- This insert passes torque from a steel axle to a plastic wheel on a robotic mower.
- Datum: the axle's shoulder, z 0, outward positive, in mm.
- Axle end: 12 across with two flats 9 apart, from z 0 to 11.5, with an M5 thread in its end.
- Wheel centre: glass-filled polypropylene, z 2.5 to 12, 30 across outside. Its hole can take any shape.
- A washer, 30 × 1.5, and the M5 screw close the outside.
- A ring on the wheel, 38 across inside, surrounds the space inboard of z 2.5.
- Torque: 2 N m, peak 4 N m, in both directions. Pressure on the plastic: at most 10 MPa, so that it doesn't creep loose.
- The wheel must come off with a screwdriver.
- Damp. Two per mower, 40,000 a year.

If the plastic sat on the axle's flats, 4 N m would press its edges with about 35 MPa. The insert moves the load outward to a hexagon 22 across flats. Six half-faces of 6.35 × 8.9 mm then see less than 6 MPa at their edges.

Hexagon, collar and flatted bore all run along one axis, and the volume is high. Pressing and sintering steel forms them without machining. Zinc plating protects it, once resin has sealed its pores; open pores would hold plating salts, and it would rust from within.

The bore has 0.12 mm of play on diameter and flats, which allows for the scatter of sintering and plating and lets the wheel slide off.

A collar, 30 across and 2.5 thick, lies against the shoulder and backs the wheel. The whole insert is 12 mm long, 0.5 more than the axle's end, so the screw clamps steel on steel. The wheel is held between collar and washer, and the clamping force doesn't depend on plastic.

The part in FreeCAD (millimetres):

```python
"""Wheel hub. The wheel's screw clamps it to the axle's shoulder; its hexagon drives the wheel, which lies between its collar and the washer.
The axle's shoulder, z 0 in the brief, lies at z 21 here."""

import math
import FreeCAD as App
import Part
from FreeCAD import Vector

WEB_Z = (23.5, 27)
HUB_Z = (21, 33)
HUB_HEX = 22
HUB_COLLAR = 30
HUB_PLAY = 0.12
AXLE_SEAT_D = 12
AXLE_FLATS = 9


def hub_bore(start, end):
    """A sliding fit, as sintered and plated, on the axle's seat and its two flats."""
    flat = (AXLE_FLATS + HUB_PLAY) / 2
    seat = Part.makeCylinder((AXLE_SEAT_D + HUB_PLAY) / 2, end - start, Vector(0, 0, start))
    flats = Part.makeBox(2 * flat, 2 * AXLE_SEAT_D, end - start, Vector(-flat, -AXLE_SEAT_D, start))
    return seat.common(flats)


collar = Part.makeCylinder(HUB_COLLAR / 2, WEB_Z[0] - HUB_Z[0], Vector(0, 0, HUB_Z[0]))

corner_radius = HUB_HEX / 2 / math.cos(math.radians(30))
corners = [
    Vector(corner_radius * math.cos(math.radians(60 * k)), corner_radius * math.sin(math.radians(60 * k)), WEB_Z[0])
    for k in range(6)
]
hexagon = Part.Face(Part.makePolygon(corners + corners[:1])).extrude(Vector(0, 0, HUB_Z[1] - WEB_Z[0]))

hub = collar.fuse(hexagon).removeSplitter()
hub = hub.cut(hub_bore(*HUB_Z)).removeSplitter()

result = hub
Part.show(result)
```
